- Holds a cable bundle in line with a robot joint's hollow shaft, so that the wires between here and the output only twist.
- It stands on two M3 threaded posts, 81 mm apart and 10 mm above a round circuit board. Datum: midway between them, on the shaft's axis.
- A slit rubber grommet for a 13 mm hole grips the 4.2 mm bundle at the datum.
- Plugs and wires rise from the board all round, so cover as little of it as possible.
- The joint turns up to 180 degrees each way.
- Allow a 20 N pull along the shaft during service.
- Closed, dry housing; nothing may chafe the wires.
- 300 a year.

A strip across two posts is all this takes, and the narrower it is, the more of the board stays in reach. I cut it by laser from 1.5 mm aluminium 5052, with no bend.

The arms are 8 mm wide. With 20 N at the middle, each post takes 10 N. The weakest section is across the grommet hole, where 8 mm of width is left: 10 × 40.5 / (8 × 1.5² / 6) = 135 MPa. That is about 70% of this alloy's yield.

Round the 13 mm grommet hole the strip widens to a disc of 21 mm, which leaves a 4 mm rim for the rubber to seat on. Fillets of 3 mm ease the step from arm to disc. A 3.4 mm hole at each end, 40.5 mm from the middle, takes the post's screw. The piece is tumbled, so that no cut edge can chafe the wires that pass it.

The model, in CadQuery:

```python
"""Cable retainer large."""

import cadquery as cq

RETAINER_T = 1.5
CLEAR = {2: 2.4, 2.5: 2.9, 3: 3.4, 4: 4.5, 5: 5.5, 6: 6.6, 8: 9, 10: 11, 12: 13, 14: 16}

case_d = 88
post_r = case_d / 2 - 3.5
tube_bore = 13  # of the small size

retainer = (
    cq.Workplane("XY")
    .slot2D(2 * post_r + 8, 8)
    .extrude(RETAINER_T)
    .union(cq.Workplane("XY").circle(10.5).extrude(RETAINER_T))
    .edges("|Z")
    .filter(lambda e: abs(e.Center().x) < 11)
    .fillet(3)
)
retainer = (
    retainer.faces(">Z")
    .workplane(origin=(0, 0, 0))
    .hole(tube_bore)
    .faces(">Z")
    .workplane(origin=(0, 0, 0))
    .pushPoints([(-post_r, 0), (post_r, 0)])
    .hole(CLEAR[3])
)

result = retainer
```
